The sliding tailstock of a welding machine runs on two hardwearing steel bars and must not lift off them. Four shoes guide it, two on each bar with their centres 145 mm apart. That makes 80 a year.

Datum is the bar's top outer edge. The bar has a lip there, 13 mm thick, that overhangs 20 mm and is open below. The tailstock's seat, with its shim, is 6 mm above the bar's top. Its M8 screws come down 70 mm apart, 10 mm outside the edge. The deck below the lip is 23 mm under the bar's top.

Clamping tips the tailstock: a shoe is pulled up with 1.5 kN or pressed down with 2 kN. It slides 220 mm at 60 mm/s, among welding dust, with some grease.

The shoe has to bear on top of the lip, hook under it and guide its edge, so it is a C that wraps the lip. Phosphor bronze runs on steel with little grease and is the cheaper side to wear out. The C is milled from bar, with both flanks of the slot finished from one zero so that the play holds along the length.

It is 100 mm long, which leaves 45 mm between neighbours. The slot is 18 mm deep with 0.08 mm of play below the lip and at its edge. Pressed down, the shoe sees 2,000 / (100 × 18) = 1.1 MPa.

The hook is 7.9 mm thick. Pulled with 1.5 kN at 9 mm, it bends to about 13 MPa, and it stays 2 mm clear of the deck. The 20 mm web outside the bar takes two M8 threads through its middle.

The part in build123d (millimetres):

```python
"""Way shoe."""

from build123d import *

BAR_OUT = 205
BAR_LIP = 13
SHOE_L, SHOE_W, SHOE_H, SHOE_TOP, SHOE_SLOT, SHOE_PLAY = 100, 38, 27, 6, 18, 0.08
SHOE_PITCH = 70
SHOE_SCREW_Y = 215
UP = (0, 0, 1)
DOWN = (0, 0, -1)
PX = (1, 0, 0)
PY = (0, 1, 0)
CUT = Mode.SUBTRACT


def at(x=0, y=0, z=0, axis=UP, along=None):
    """A place whose z points along the axis."""
    return Location(Plane((x, y, z), along or (PY if abs(axis[0]) > 0.9 else PX), axis))


def block(x0, x1, y0, y1, z0, z1, mode=Mode.ADD):
    with Locations(((x0 + x1) / 2, (y0 + y1) / 2, (z0 + z1) / 2)):
        Box(x1 - x0, y1 - y0, z1 - z0, mode=mode)


def peg(diameter, length, *places, mode=Mode.ADD):
    """A cylinder that stands on each place."""
    with Locations(*places):
        Cylinder(diameter / 2, length, align=(Align.CENTER, Align.CENTER, Align.MIN), mode=mode)


def bore(diameter, depth, *places):
    """A flat-bottomed or through hole from each place, along its axis."""
    peg(diameter, depth, *places, mode=CUT)


with BuildPart() as shoe:
    block(-SHOE_L / 2, SHOE_L / 2, -SHOE_SLOT, SHOE_W - SHOE_SLOT, SHOE_TOP - SHOE_H, SHOE_TOP)
    block(-SHOE_L / 2, SHOE_L / 2, -SHOE_SLOT, SHOE_PLAY, -BAR_LIP - SHOE_PLAY, 0, CUT)
    bore(8, SHOE_H, *[at(x, SHOE_SCREW_Y - BAR_OUT, SHOE_TOP, DOWN) for x in (-SHOE_PITCH / 2, SHOE_PITCH / 2)])

result = shoe.part
```
